Dust must not get in behind the flat lens of a small white lamp on an indoor robot. The lens is 84 × 20 mm with fully round ends, and is clamped to a vacuum-formed plastic wall that isn't quite flat, leaving a gap of 0.7 mm. From the lens's centre, light comes through three 14 mm holes in the wall, at 0 and 19 mm to each side, and two M3 clamping screws pass 35 mm to each side. Nothing should show beyond the lens's edge. A year's robots take 1,000 of these seals.

The seal has to follow a wavy wall under only two small screws, so it must be soft. I cut it by laser from 1 mm foam sheet. The 0.7 mm gap squeezes it by 0.3 mm, which takes up the wall's waves.

The outline equals the lens's, 84 × 20 mm, so the foam seals right to the edge and doesn't show. One slot of 52 × 14 mm clears all three light holes. Three separate holes would leave narrow waists of foam between them, 5 mm wide, which seal nothing and could creep into the light. A band 3 mm wide remains along both long sides.

The screws pass through 3.4 mm holes, with 7.3 mm of foam between each hole and the slot.

The model, in OpenSCAD:

```openscad
// Lamp gasket.

$fn = 96;

LAMP_L = 84;
LAMP_H = 20;
LED_PITCH = 19;
LED_HOLE = 14;
LAMP_SCREW_PITCH = 70;
GASKET_T = 1;
CLEAR_3 = 3.4;  // ISO 273, medium

module pair(pitch) {
    for (x = [-pitch / 2, pitch / 2])
        translate([x, 0]) children();
}

module slot(pitch, d) {
    hull() pair(pitch) circle(d = d);
}

module lamp_gasket() {  // drawn at its free thickness
    linear_extrude(GASKET_T)
        difference() {
            slot(LAMP_L - LAMP_H, LAMP_H);
            slot(2 * LED_PITCH, LED_HOLE);
            pair(LAMP_SCREW_PITCH) circle(d = CLEAR_3);
        }
}

lamp_gasket();
```
